- Outer journal of a capacitor's drive shaft; it also keeps the shaft in its housing.
- Datum: the housing's end face. Depths run inwards.
- Housing: an 11.5 mm plain bore to 2.2 mm, then M11 x 0.5 to 6.0 mm.
- Steel shaft of 6.32 mm; its 9.4 mm collar has its outer face at 4.7 mm and needs 0.2 to 0.3 mm of end play.
- A ring nut with 13.4 mm minor diameter must pass over the bush.
- Side load 169 N from the shaft. Thrust 450 N outwards from the collar when the drive stalls.
- Must come out for greasing, though nothing may stand proud that could catch the ring nut.
- 3,000 a year.

Steel turns in this part and sometimes pushes hard on its end, so it is phosphor bronze. It is turned, with bore and pilot cut in one chucking to keep the shaft central.

The body reaches 4.45 mm in, which leaves 0.25 mm to the collar. A thread alone centres poorly, so an 11.47 mm pilot 1.2 mm long locates the bush, and the M11 x 0.5 thread behind it only holds. The collar meets about 31 mm² of end face, 14 MPa at 450 N.

The flange is 13.2 mm across, just small enough for the ring nut, and 0.8 mm thick. It seats on the housing and so sets the end play without adjustment. With the flange, the 6.35 mm bore bears over almost 5 mm, and 169 N makes about 5 MPa. Two blind 1.5 mm holes on a 9 mm circle take a pin spanner, so no hexagon stands proud.

CAD program (build123d, mm):

```python
"""Bush. Keeps the shaft in, and takes the screw's push at the maximum-capacitance stop. Its flange stands on z = 0."""

from build123d import *

RUN_PLAY = 0.03  # on the diameter of the pilot, in the housing's plain bore
EDGE = 0.3
CERAMIC_L = 35
FIXED_CAP_H = 11.8
SHAFT_CAP_H = 17.5
FOIL_T = 0.1
CERAMIC_Z = FIXED_CAP_H + FOIL_T
SHAFT_CAP_Z = CERAMIC_Z + CERAMIC_L + FOIL_T
NECK_Z = SHAFT_CAP_Z + SHAFT_CAP_H
NECK_L = 20.2
NECK_END_Z = NECK_Z + NECK_L
BEARING_W = 4
BEARING_Z = 74.5
SHAFT_D = 6.35
COLLAR_H = 1.5
END_PLAY = 0.25
SHOULDER_Z = BEARING_Z + BEARING_W
BUSH_FLANGE_D, BUSH_FLANGE_T = 13.2, 0.8
BUSH_D, BUSH_PILOT_D, BUSH_PILOT_H = 11, 11.5, 1.2  # M11 x 0.5
PIN_HOLE_D, PIN_HOLE_DEPTH, PIN_CIRCLE = 1.5, 1.2, 9  # for a pin spanner
BUSH_L = NECK_END_Z - SHOULDER_Z - COLLAR_H - END_PLAY
UP = (Align.CENTER, Align.CENTER, Align.MIN)
DOWN = (Align.CENTER, Align.CENTER, Align.MAX)


def rims(part, d, *heights):
    """The circular edges of diameter d at the given heights."""
    return [e for e in part.edges().filter_by(GeomType.CIRCLE)
            if abs(2 * e.radius - d) < 0.001 and any(abs(e.arc_center.Z - z) < 0.001 for z in heights)]


with BuildPart() as bush:
    Cylinder(BUSH_FLANGE_D / 2, BUSH_FLANGE_T, align=UP)
    Cylinder((BUSH_PILOT_D - RUN_PLAY) / 2, BUSH_PILOT_H, align=DOWN)
    Cylinder(BUSH_D / 2, BUSH_L, align=DOWN)
    Hole(SHAFT_D / 2)
    chamfer(rims(bush, BUSH_D, -BUSH_L) + rims(bush, SHAFT_D, -BUSH_L) + rims(bush, BUSH_FLANGE_D, BUSH_FLANGE_T), EDGE)
    with Locations((0, 0, BUSH_FLANGE_T)), PolarLocations(PIN_CIRCLE / 2, 2):
        Hole(PIN_HOLE_D / 2, PIN_HOLE_DEPTH)

result = bush.part
```
